Background: a robot on a moving carriage is bolted to an upright plate. This side wall, at one end of the upright, keeps it from leaning. Every kilogram here has to be accelerated.

Measured from the inner lower corner, where upright and floor meet (mm):
- Floor: M6 screws from below at 30, 100 and 170 out from the upright; 6 mm dowels, 16 long, at 65 and 135, half in each piece.
- Upright: M6 screws through it at heights 30, 100, 170 and 240.
- All screws and dowels lie in one plane, 7 from the outer face.
- The wall may reach 200 out and 300 up. The robot's foot is 21 from that plane.
- Load: 200 N at 235 height, toward or away from the wall's free edge.
- The outside is seen and wiped down in a cleanroom, so it should be plain.
- 150 a year.

The load lies in the plate's own plane: 200 N × 235 mm = 47 N m on a wall 196 mm deep. That needs little metal, but the edges must hold M6 threads. I start from 14 mm 6061 plate, which leaves 4 mm each side of a thread, and mill away what isn't used.

Two pockets, 10 mm deep, open toward the robot and leave a 4 mm skin with a plain outer face. The screwed edges keep rims 24 wide, since each tapped hole is drilled 18 deep. The free edges keep 10, and a 10 mm rib crosses at mid-height. This takes the mass from about 2.0 to 1.0 kg.

The wall is 270 high, which puts 30 mm above the top screw. Its upper free corner is cut off at 38 by 38. Pocket corners have a 12 mm radius, so a stout cutter can do them. The piece is anodised.

CAD program (build123d, mm):

```python
"""Front cheek."""

import math
from dataclasses import dataclass
from build123d import *

UP = (0, 0, 1)
DOWN = (0, 0, -1)
FRONT = (0, -1, 0)
RIGHT = (1, 0, 0)
PITCH = {2.5: 0.45, 3: 0.5, 4: 0.7, 5: 0.8, 6: 1, 8: 1.25}
CLEARANCE = {2.5: 2.9, 3: 3.4, 4: 4.5, 5: 5.5, 6: 6.6, 8: 9, 10: 11}
COUNTERBORE = {4: 8, 5: 9.5, 6: 11, 8: 14}
RUN_OUT = 3  # pitches of drilled hole beyond a blind thread
LEAD_IN = 0.5
DOWEL_D = 6
DOWEL_HOLE = 8.5


@dataclass(frozen=True)
class Holes:
    """Like holes that start at points and run along way. kind: tap or clear (d is the screw's size), drill, spot, ream, bore or slot."""
    kind: str
    d: float
    depth: float
    points: list
    way: tuple = DOWN
    blind: bool = False
    sunk: float = 0  # depth of the counterbore
    stretch: tuple = None  # from centre to centre of a slot's ends


def grid(us, vs):
    return [(u, v) for u in us for v in vs]


def at_x(x, pattern):
    return [(x, y, z) for y, z in pattern]


def at_z(z, pattern):
    return [(x, y, z) for x, y in pattern]


MOUNT_W, MOUNT_H, MOUNT_T, MOUNT_CUT = 210, 284, 14, 38
WALL_H, CHEEK_W = MOUNT_H - MOUNT_T, MOUNT_W - MOUNT_T
POCKET_DEPTH, POCKET_R, SCREWED_RIM, FREE_RIM = 10, 12, 24, 10  # inside the cheeks
CHEEK_SCREW_X = (30, 100, 170)
CHEEK_SCREW_Z = (30, 100, 170, 240)
CHEEK_DOWEL_X = (65, 135)
CHEEK_HOLES = {
    "floor screws": Holes("tap", 6, 15, at_z(0, grid(CHEEK_SCREW_X, [0])), UP, blind=True),
    "dowels": Holes("ream", DOWEL_D, DOWEL_HOLE, at_z(0, grid(CHEEK_DOWEL_X, [0])), UP, blind=True),
    "upright screws": Holes("tap", 6, 15, at_x(0, grid([0], CHEEK_SCREW_Z)), RIGHT, blind=True),
}
CHEEK_OUTLINE = [(0, 0), (CHEEK_W, 0), (CHEEK_W, WALL_H - MOUNT_CUT), (CHEEK_W - MOUNT_CUT, WALL_H), (0, WALL_H)]
POCKET_X, POCKET_Z, RIB_Z = CHEEK_W - FREE_RIM, WALL_H - FREE_RIM, WALL_H / 2
CHEEK_POCKETS = [
    [(SCREWED_RIM, SCREWED_RIM), (POCKET_X, SCREWED_RIM), (POCKET_X, RIB_Z), (SCREWED_RIM, RIB_Z)],
    [(SCREWED_RIM, RIB_Z + FREE_RIM), (POCKET_X, RIB_Z + FREE_RIM), (POCKET_X, POCKET_Z - MOUNT_CUT), (POCKET_X - MOUNT_CUT, POCKET_Z), (SCREWED_RIM, POCKET_Z)],
]


def pierce(*groups):
    """Cuts groups of holes into the part being built."""
    for h in groups:
        with Locations(*[Plane(p, x_dir=h.stretch, z_dir=-Vector(h.way)).location for p in h.points]):
            if h.kind in ("ream", "bore"):
                add(fitted_hole(h), mode=Mode.SUBTRACT)
            elif h.kind == "slot":
                add(fitted_slot(h), mode=Mode.SUBTRACT)
            elif h.sunk:
                CounterBoreHole(CLEARANCE[h.d] / 2, COUNTERBORE[h.d] / 2, h.sunk, h.depth)
            else:
                Hole((CLEARANCE[h.d] if h.kind == "clear" else h.d) / 2, h.depth)
            if h.blind and h.kind == "tap":
                Hole(pilot(h)[0] / 2, pilot(h)[1])


def fitted_hole(h):
    """The room that a reamed or bored hole takes, with its lead-in; a blind reamed one ends in the drill's point."""
    r, (drill, deep) = h.d / 2, pilot(h)
    end = [(drill / 2, -h.depth), (drill / 2, -deep), (0, -deep - 0.3 * drill)] if h.blind and h.kind == "ream" else [(0, -h.depth)]
    with BuildPart() as room:
        revolve(outline([(0, 0), (r + LEAD_IN, 0), (r, -LEAD_IN), (r, -h.depth), *end]), Axis.Z)
    return room.part


def fitted_slot(h):
    """The room that a dowel's slot takes, with its lead-in."""
    with BuildPart() as room:
        with BuildSketch():
            SlotCenterToCenter(math.hypot(*h.stretch), h.d)
        extrude(amount=-h.depth)
        with BuildSketch():
            SlotCenterToCenter(math.hypot(*h.stretch), h.d + 2 * LEAD_IN)
        extrude(amount=-LEAD_IN, taper=45)
    return room.part


def pilot(h):
    """Diameter and depth of the hole drilled ahead of a tap or reamer."""
    return (round(h.d - PITCH[h.d], 2), h.depth + RUN_OUT * PITCH[h.d]) if h.kind == "tap" else (h.d - 0.15, h.depth + 1)


def outline(points, plane=Plane.XZ, radius=0):
    """A closed polygon as a sketch, with rounded corners if a radius is given."""
    with BuildSketch(plane) as sketch:
        with BuildLine():
            Polyline(*points, close=True)
        make_face()
        if radius:
            fillet(sketch.vertices(), radius)
    return sketch.sketch


with BuildPart() as part:
    extrude(outline(CHEEK_OUTLINE), MOUNT_T / 2, both=True)
    for pocket in CHEEK_POCKETS:
        extrude(outline(pocket, Plane.XZ.offset(-MOUNT_T / 2), POCKET_R), POCKET_DEPTH, dir=FRONT, mode=Mode.SUBTRACT)
    pierce(*CHEEK_HOLES.values())

result = part.part
```
